- Ends the boom of a back-worn lifting suit. It holds a pulley that turns two wires downward, and the ends of their sheaths.
- Datum: the pulley axle's middle; X outward along the boom, Y up, Z along the axle.
- Boom tube: 30 mm, axis at Y = -3, ends at X = -42. An upright M4 bolt crosses it at X = -99.
- Pulley: 45 mm across, 12 wide, grooves at Z = 3 and -3. Axle: 6 mm, 23 long, with an M4 screw and head at each end.
- Sheath ferrules: 5 mm stems along X at Y = 20, Z = 4.5 and -4.5, with shoulders at X = -48.
- A separate guard, 25 wide and 29 in radius, closes the front from -146 to -6 degrees. Its ears, 38 mm across and 16.2 wide overall, lie beside the pulley. Its tail, also 25 wide, fills X = -27.7 to -15 and Y = -22 to -11.3.
- The guard carries a fairlead for the wires, 15.6 wide, which curves round the pulley between 5.5 mm bars at -129 and 32 degrees, 26.35 from the axle.
- A 4.4 mm cord leaves the tube and turns down to an M8 gland at (-35.6, -21.7), which points along -105 degrees. The gland screws into a brass insert, 9 mm across and 6 long, that is melted into the housing.
- Axle load: 173 N in use, 990 N in a snag.
- Rain and dust. 200 a year.

A tube socket, a fork, two sheath stops and a curved cord passage meet in one small piece. Printing it in PA12 powder makes the inner passage without cores, and one shape serves both sides.

- **Socket:** 36 mm outside, with a 30.3 mm bore, over 70 mm of tube. The cross bolt has a countersink above and a boss for its nut below.
- **Head:** 51 mm across and 25 wide, flush with the guard's sides. The fork is 16.6 mm wide, 0.2 clear of the guard's ears on each side.
- **Axle:** dished recesses sink its screw heads by 1 mm and leave 3.2 mm of cheek. In a snag the loaded groove puts about 65% on one cheek: 640 / (6 x 3.2) = 33 MPa, if the guard's ears give no help. That is close enough to the nylon's strength to need a test.
- **Sheath lug:** 7 mm thick, ahead of the ferrules' shoulders. The wires enter the head through a window behind the pulley.

The model, in build123d:

```python
"""Tip housing."""

import math
from functools import cache
from build123d import *

CUT = Mode.SUBTRACT
LEAD = 0.4  # lead-in of bores and shaft ends
CLEAR = {3: 3.4, 4: 4.5, 5: 5.5}
SUNK = {4: 9.2, 5: 11.4}  # countersinks for ISO 10642
TUBE_D = 30
SHEAVE_RISE = 3
GLUE_GAP = 0.1
HEAD_R, HEAD_W, HEAD_EDGE, FORK_W, FORK_R = 25.5, 25, 3.5, 16.6, 23.5
NECK_Y, NECK_BLEND, AXLE_DISH = (-15, 9.5), 8, (18.5, 14)
SLEEVE_D, SLEEVE_X, TUBE_END, TIP_BOLT_X, TIP_BOSS = 36, (-112, -37), -42, -99, (13, 3)
LUG_X, LUG_Z = (-48, -41), 4.5
WIRE_WINDOW = (113, 135)  # the wires enter the head between these angles; its lips are square to the rim
GUARD_ARC, GUARD_R, GUARD_TAIL = (-146, -6), (18, 29), (-27.7, -15, -22, -11.3)
FAIRLEAD_BARS = (-129, 32)
GLAND = 8
SHEAVE_R = 20
AXLE_SEAT, AXLE_HOLE = 11.5, 6.3  # floor of the recesses for the axle's screws; its hole in printed pieces
SHEATH_D = 5


def outline(corners):
    """A face from corners (x, y) or (x, y, radius)."""
    points, runs = [Vector(*c[:2]) for c in corners], []
    for k, p in enumerate(points):
        r = corners[k][2] if len(corners[k]) > 2 else 0
        a, b = (points[k - 1] - p).normalized(), (points[(k + 1) % len(points)] - p).normalized()
        half = math.radians(a.get_angle(b)) / 2
        runs.append([p + a * r / math.tan(half), p + (a + b).normalized() * (r / math.sin(half) - r), p + b * r / math.tan(half)] if r else [p])
    edges = []
    for run, after in zip(runs, runs[1:] + runs[:1]):
        edges += [Edge.make_three_point_arc(*run)] if len(run) > 1 else []
        edges += [Edge.make_line(run[-1], after[0])] if (run[-1] - after[0]).length > 1e-6 else []
    face = Face(Wire(edges))
    return face if face.normal_at().Z > 0 else -face


def patch(x0, x1, y0, y1, r=0):
    return outline([(x0, y0, r), (x1, y0, r), (x1, y1, r), (x0, y1, r)])


def disc(d, at=(0, 0)):
    return Pos(*at) * Face(Wire.make_circle(d / 2))


def polar(r, angle, at=(0, 0)):
    return (at[0] + r * math.cos(math.radians(angle)), at[1] + r * math.sin(math.radians(angle)))


ALONG_X = Plane.YZ  # sketched in y and z
ALONG_Y = Plane.ZX  # sketched in z and x


def slab(face, z0, z1, mode=Mode.ADD, on=Plane.XY):
    """Extrudes a sketch from z0 to z1 over the plane."""
    extrude(on.location * Pos(0, 0, min(z0, z1)) * face, abs(z1 - z0), dir=on.z_dir, mode=mode)


def spun(profile, at=((0, 0),), mode=Mode.ADD, on=Plane.XY):
    """Revolves a profile of (radius, height) at each place."""
    solid = Solid.revolve(Plane.XZ.location * outline(profile), 360, Axis.Z)
    add([on.location * Pos(*p) * solid for p in at], mode=mode)


def rod(d, z0, z1, at=((0, 0),), mode=Mode.ADD, on=Plane.XY):
    spun([(0, z0), (d / 2, z0), (d / 2, z1), (0, z1)], at, mode, on)


def hole(d, mouth, end, at=((0, 0),), on=Plane.XY, lead=0):
    """A round hole from its mouth to its end, with a lead-in or countersink of 45 degrees."""
    start = [(d / 2 + lead, mouth), (d / 2, mouth + math.copysign(lead, end - mouth))] if lead else [(d / 2, mouth)]
    spun([(0, mouth), *start, (d / 2, end), (0, end)], at, CUT, on)


def sunk(size, mouth, end, at, on=Plane.XY):
    hole(CLEAR[size], mouth, end, at, on, (SUNK[size] - CLEAR[size]) / 2)


def stepped(steps, bore=0, lead=LEAD):
    """The profile of a turned piece from its steps (diameter, from, to), with a lead-in at each free end of a long step."""
    profile = []
    for k, (d, z0, z1) in enumerate(steps):
        low = lead if z1 - z0 > 2 and (k == 0 or d - steps[k - 1][0] > 2 * lead) else 0
        high = lead if z1 - z0 > 2 and (k == len(steps) - 1 or d - steps[k + 1][0] > 2 * lead) else 0
        profile += [(d / 2 - low, z0), (d / 2, z0 + low)] if low else [(d / 2, z0)]
        profile += [(d / 2, z1 - high), (d / 2 - high, z1)] if high else [(d / 2, z1)]
    z0, z1, r = steps[0][1], steps[-1][2], bore / 2
    return profile + ([(r + lead, z1), (r, z1 - lead), (r, z0 + lead), (r + lead, z0)] if bore else [(0, z1), (0, z0)])


def fan(r, a0, a1):
    """A sector of a circle."""
    return Face(Wire([Edge.make_line((0, 0), polar(r, a0)), Edge.make_three_point_arc(*(polar(r, a) for a in (a0, (a0 + a1) / 2, a1))), Edge.make_line(polar(r, a1), (0, 0))]))


GUARD_WAY = sum(GUARD_ARC) / 2
SLEEVE_AXIS = [(-SHEAVE_RISE, 0)]
NUT_SEAT = -SHEAVE_RISE - SLEEVE_D / 2 - TIP_BOSS[1]
FERRULES = [(SHEAVE_R, way * LUG_Z) for way in (1, -1)]
CORD_OUTLET = Plane((-35.6, -21.7, 0), z_dir=(*polar(1, -105), 0))  # the gland's seat
FAIRLEAD_IN = FORK_R + 0.2
BAR_R, BAR_D = (GUARD_R[1] + FAIRLEAD_IN) / 2, GUARD_R[1] - FORK_R
BAR_HALF = math.degrees(math.asin((BAR_D / 2 + GLUE_GAP) / BAR_R))  # the angle that half a bar takes up, with its play


@cache
def make_tip_housing():
    x0, x1, y0, y1 = GUARD_TAIL
    head = (disc(2 * HEAD_R) + patch(SLEEVE_X[1] - 3, 0, *NECK_Y)).face()
    with BuildPart() as part:
        slab(head.fillet_2d(NECK_BLEND, [v for v in head.vertices() if SLEEVE_X[1] < v.X < 0]), -HEAD_W / 2, HEAD_W / 2)
        fillet([e for e in part.edges().filter_by(Plane.XY) if e.center().X > SLEEVE_X[1]], HEAD_EDGE)
        spun(stepped([(SLEEVE_D, *SLEEVE_X)], lead=1.5), SLEEVE_AXIS, on=ALONG_X)
        slab(patch(6, SHEAVE_R + 5, -LUG_Z - 5, LUG_Z + 5, 4), *LUG_X, on=ALONG_X)
        rod(TIP_BOSS[0], NUT_SEAT, NUT_SEAT + 2 * TIP_BOSS[1], [(0, TIP_BOLT_X)], on=ALONG_Y)
        rod(14, -10, 0, on=CORD_OUTLET)
        hole(15, 0, 5, on=CORD_OUTLET)
        hole(TUBE_D + 0.3, SLEEVE_X[0], TUBE_END, SLEEVE_AXIS, ALONG_X, 0.6)
        hole(CLEAR[4], NUT_SEAT, 0, [(0, TIP_BOLT_X)], ALONG_Y)
        sunk(4, SLEEVE_D / 2 - SHEAVE_RISE, 0, [(0, TIP_BOLT_X)], ALONG_Y)
        hole(SHEATH_D + 2 * GLUE_GAP, *LUG_X, FERRULES, ALONG_X)
        slab(patch(TUBE_END - 4, x0 - 2, -14, 7, 3), -4.5, 4.5, CUT)  # the cord turns down to its gland here
        hole(GLAND + 1, 0, -10, on=CORD_OUTLET)
        slab(disc(2 * FORK_R), -FORK_W / 2, FORK_W / 2, CUT)
        slab(Rot(0, 0, GUARD_WAY) * patch(0, 40, -FORK_R + 0.6, FORK_R - 0.6), -FORK_W / 2, FORK_W / 2, CUT)
        slab(fan(40, GUARD_WAY, FAIRLEAD_BARS[1] + BAR_HALF + 1), -FORK_W / 2, FORK_W / 2, CUT)
        slab(fan(GUARD_R[1] + 6, *GUARD_ARC) - disc(2 * GUARD_R[0]), -HEAD_W, HEAD_W, CUT)
        slab(patch(x0 - 0.2, x1, y0 - 5, y1 + 0.2) - disc(2 * GUARD_R[0]), -HEAD_W, HEAD_W, CUT)
        slab(fan(HEAD_R + 2, *WIRE_WINDOW), -LUG_Z - 1, LUG_Z + 1, CUT)
        for way in (1, -1):
            spun([(0, way * HEAD_W / 2), (AXLE_DISH[0] / 2, way * HEAD_W / 2), (AXLE_DISH[1] / 2, way * AXLE_SEAT), (0, way * AXLE_SEAT)], mode=CUT)
        hole(AXLE_HOLE, -HEAD_W, HEAD_W)
    return part.part


result = make_tip_housing()
```
